- Protects a 3 mm sensor lead where it passes through metal into an exoskeleton's shank.
- The way in is a slot, 16 x 6 mm with round ends, its long side along the shank. It goes through a 2 mm plate and then the 2 mm wall of a 12 mm pipe, 0.1 mm behind the plate.
- The lead comes in at a slant, turns down the pipe, and slides a little whenever the shank's length is set.
- The pipe's 8 mm bore must stay open for the lead.
- The lead's plug, 5.5 x 3.2 mm and 5 mm long, has to pass the lined slot too.
- The plate's outer side faces the wearer's leg.
- One per device, five a year.

Two metal edges could chafe the lead, so one sleeve covers both. Its body is 15.8 x 5.8 mm, 0.2 mm under the slot, and 5 mm deep. Plate, gap and pipe wall take 4.1 mm, so at the slot's ends, where the lead bends, the bush stands 0.9 mm proud inside the bore.

A 1.2 mm wall leaves an opening of 13.4 x 3.4 mm. That passes the 3 mm lead, and its length lets the lead lie at a slant. The plug passes with its 3.2 mm side across the slot, with 0.2 mm to spare, so the wall can't be made thicker. Both mouths are rounded by 0.8 mm, so the lead slides over a curve.

The flange is 18.2 x 8.2 mm and 1.2 mm thick. It keeps the bush from falling into the pipe, gives the glue a face, and stays low towards the leg.

The bush is printed in ABS on its flange, solid and in fine 0.15 mm layers, because its walls are thin.

The model, in build123d:

```python
"""Lead bush. Lines the lead's slot through pulley plate and pipe. Its flange lies on z = 0."""

from build123d import *

PLAY = 0.2  # of the bush in its slot
PLATE_T = 2
LEAD_EXIT = (16, 6)
LEAD_BUSH_WALL = 1.2
UPPER_WALL = 2

length, width = (size - PLAY for size in LEAD_EXIT)
wall, deep = 2 * LEAD_BUSH_WALL, PLATE_T + UPPER_WALL + 1
with BuildPart() as bush:
    with BuildSketch():
        SlotOverall(length + wall, width + wall)
    extrude(amount=LEAD_BUSH_WALL)
    with BuildSketch():
        SlotOverall(length, width)
    extrude(amount=-deep)
    with BuildSketch():
        SlotOverall(length - wall, width - wall)
    extrude(amount=deep, both=True, mode=Mode.SUBTRACT)
    ends = bush.faces().sort_by(Axis.Z)
    fillet(ends[0].inner_wires()[0].edges() + ends[-1].inner_wires()[0].edges(), 0.8)

result = bush.part
```
